A palletizer's vacuum gripper hangs from the robot's tool flange on this stem, which must bear 150 N m of bending, the wrist drive's peak. Measured down from the flange's face, its upper end sits in a head with a 38.1 mm bore from 6 to 31 mm, which two 6 mm dowels enter by 4 mm from opposite sides at 22.5 mm, on a diameter parallel to the gripper's long sides, and its lower end meets the gripper's plate at 183 mm, which is 12 mm thick and has a 36.3 mm centring hole, four M6 threads on a 50 mm circle, turned 22.5° from the gripper's sides, and four 6.6 mm holes for the key on a 63 mm circle, at 45°. An air tube of 6 mm and a lead of 2.1 mm run down inside, four M6 screws on a 63 mm circle in the head are tightened from below with a 5 mm key, at 45° to the gripper's sides, and 200 stems are needed a year.

The head's bore sets the shank's outside, and bending decides its wall. A tube of 38 mm outside and 30 mm inside has a section modulus of 3290 mm³, so 150 N m gives 46 MPa, and about 59 MPa where two 6 mm dowel holes cross it. For 6061-T6 both are low. The 30 mm bore leaves ample room for air tube and lead.

Shank and foot are turned from one bar, which avoids a weld in the most loaded corner. The upper end is bonded into the head, and the two dowels lock the bond and set the angle.

The foot is 64 mm across and 14 mm thick, with a 4 mm spigot of 35.96 mm for the plate's centring hole. Its four screw holes are turned 22.5° from the gripper's sides. That frees the 45° lines, where four more 6.6 mm holes break out through the foot's rim and let the long key pass up to the head's screws.

CAD program (CadQuery, mm):

```python
"""Tool stem."""

import cadquery as cq

FIT = 0.04
EASE = 0.5  # lead-in chamfers
CROSS_PIN = 6
TOOL_PCD = 63
STEM_D, STEM_BORE, STEM_L, STEM_PCD, STEM_SOCKET = 38, 30, 183, 50, 25
STEM_HEAD, STEM_NECK, STEM_FOOT = (76, 14), (66, 17), (64, 14)  # diameter, height
STEM_SCREW_TURN = 22.5
STEM_PIN_Z = -STEM_HEAD[1] - STEM_NECK[1] / 2
MOUNT_PILOT = 36
CLEAR = {3: 3.4, 4: 4.5, 5: 5.5, 6: 6.6, 8: 9, 10: 11, 12: 13.5}

top, foot, pilot = STEM_SOCKET - STEM_HEAD[1] - STEM_NECK[1], STEM_FOOT[1] - STEM_L, MOUNT_PILOT - FIT

base = cq.Workplane("XY", origin=(0, 0, -STEM_L))
bottom = cq.Workplane("XY", origin=(0, 0, -STEM_L - 4))

stem = (
    base.circle(STEM_FOOT[0] / 2).extrude(STEM_FOOT[1])
    .edges("%CIRCLE").chamfer(EASE)
    .union(base.circle(STEM_D / 2).extrude(top + STEM_L))
    .union(bottom.circle(pilot / 2).extrude(4))
    .cut(bottom.circle(STEM_BORE / 2).extrude(top + STEM_L + 4))
    .faces("<Z or >Z").edges().chamfer(EASE)
)

foot_top = cq.Workplane("XY", origin=(0, 0, foot))
stem = (
    stem.copyWorkplane(foot_top)
    .polarArray(STEM_PCD / 2, STEM_SCREW_TURN, 360, 4)
    .hole(CLEAR[6], STEM_FOOT[1])
    # way for the driver
    .copyWorkplane(foot_top)
    .polarArray(TOOL_PCD / 2, 45, 360, 4)
    .hole(CLEAR[6], STEM_FOOT[1])
)

cross_pins = (
    cq.Workplane("YZ", origin=(0, 0, STEM_PIN_Z))
    .circle((CROSS_PIN + 0.02) / 2)
    .extrude(STEM_D / 2, both=True)
)

result = stem.cut(cross_pins)
```
